- Large gear of a hoist's first stage, and also the gripped plate of its overload clutch.
- Driven at 11.6:1 by a ten-tooth pinion: normal module 1.5, shift +0.4, helix 19.1° right-hand, centres 100 mm.
- Datum: the friction face on the clutch hub's side. The pinion's teeth reach from −4 to +23.
- The hub's seat, 79.9 mm in diameter, runs from −1.5 to +7. Its flange, 148 mm across up to −4.5, narrows from there to 122 mm at −1.5, where it ends.
- Friction rings of 120 / 80 mm press on both sides with 26 kN.
- Behind the second ring's friction face, ring, pressure plate (122 mm) and disc springs (100 mm) take 13 mm of length.
- A fixed pin, 98 mm from the axis, ends at −6.
- The clutch slips at 234 Nm; the gear then turns on the hub's seat.
- Runs at 147 rpm in oil; 3,000 a year.

The gear must carry teeth on its rim and be squeezed near its middle. So it is a toothed ring with a flat web, 6.5 mm thick, which the friction rings grip.

The ratio gives 116 teeth. At clutch slip they carry 234 Nm / 92 mm = 2.5 kN on 24 mm of width. The forged blank is turned all over, hobbed and case-hardened; bore and friction faces are then ground, since they slide under 26 kN.

The web is not in the middle of the rim. It lies 3 mm behind one face and 14.5 mm behind the other. The deep side takes in the second ring, pressure plate and springs, 13 mm in all, so they add no length beyond the rim.

The bore of 80 mm runs on the hub's 79.9 mm seat, which reaches 0.5 mm past the web. Under the tooth roots at least 5.6 mm of rim remains, and the recess corners have 2 mm fillets.

CAD program (CadQuery, mm):

```python
"""Intermediate gear. The brief's datum, the friction face on the clutch hub's side, lies at z = 143."""

from math import acos, atan, cos, degrees, pi, radians, sin, tan
import cadquery as cq

CENTRES = 100
FAST_M, FAST_PINION, FAST_GEAR = 1.5, 10, 116
SHIFT, BACKLASH = 0.4, 0.08
HELIX = degrees(acos(FAST_M * (FAST_PINION + FAST_GEAR) / 2 / CENTRES))
FIRST_GEAR = (FAST_M, FAST_GEAR, -SHIFT, -HELIX)
RING_BORE = 80
GEAR_WEB = (143, 149.5)
GEAR_RIM = (140, 164)


def polar(r, angle):
    return r * cos(radians(angle)), r * sin(radians(angle))


def toothed(section, flank, teeth, turn=0):
    """Draws a toothed section; the flank is (radius, half the tooth's angle) from foot to tip."""
    (root, foot), (tip, _), step = flank[0], flank[-1], 360 / teeth
    section = section.moveTo(*polar(root, turn - foot))
    for middle in (turn + step * k for k in range(teeth)):
        rise, fall = ([polar(r, middle + side * a) for r, a in flank] for side in (-1, 1))
        section = (
            section.spline(rise[1:], includeCurrent=True)
            .threePointArc(polar(tip, middle), fall[-1])
            .spline(fall[-2::-1], includeCurrent=True)
            .threePointArc(polar(root, middle + step / 2), polar(root, middle + step - foot))
        )
    return section.close()


def involute(module, teeth, shift=0, helix=0, backlash=BACKLASH):
    """The flank of a 20 degree gear whose root lies outside its base circle."""
    pressure = atan(tan(radians(20)) / cos(radians(helix)))
    pitch = module * teeth / 2 / cos(radians(helix))
    base, tip, root = pitch * cos(pressure), pitch + module * (1 + shift), pitch - module * (1.25 - shift)
    half = (pi / 2 + 2 * shift * tan(radians(20))) / teeth - backlash / 2 / pitch + tan(pressure) - pressure
    radii = [root + (tip - root) * (k / 5) ** 1.5 for k in range(6)]
    return [(r, degrees(half - tan(acos(base / r)) + acos(base / r))) for r in radii]


def helical(module, teeth, shift, helix, z0, z1, turn=0):
    """First-stage teeth from z0 to z1, with a tooth at the angle turn in the middle of the mesh."""
    twist = degrees(2 * sin(radians(helix)) / (module * teeth))
    section = toothed(
        cq.Workplane("XY", origin=(0, 0, z0)),
        involute(module, teeth, shift, helix),
        teeth,
        turn + twist * (z0 - sum(GEAR_RIM) / 2),
    )
    return section.twistExtrude(z1 - z0, twist * (z1 - z0), combine=False)


# From each face of the intermediate gear's rim in to its bore
recesses = (
    cq.Workplane("XZ")
    .polyline([
        (0, GEAR_RIM[0] - 1),
        (80, GEAR_RIM[0] - 1),
        (84, GEAR_RIM[0]),
        (83, GEAR_WEB[0]),
        (RING_BORE / 2, GEAR_WEB[0]),
        (RING_BORE / 2, GEAR_WEB[1]),
        (83, GEAR_WEB[1]),
        (84, GEAR_RIM[1]),
        (80, GEAR_RIM[1] + 1),
        (0, GEAR_RIM[1] + 1),
    ])
    .close()
    .revolve(360, (0, 0, 0), (0, 1, 0))
    .edges(cq.selectors.RadiusNthSelector(2))  # the corners at radius 83
    .fillet(2)
)

result = helical(*FIRST_GEAR, *GEAR_RIM, turn=180 / FAST_GEAR).cut(recesses)
```
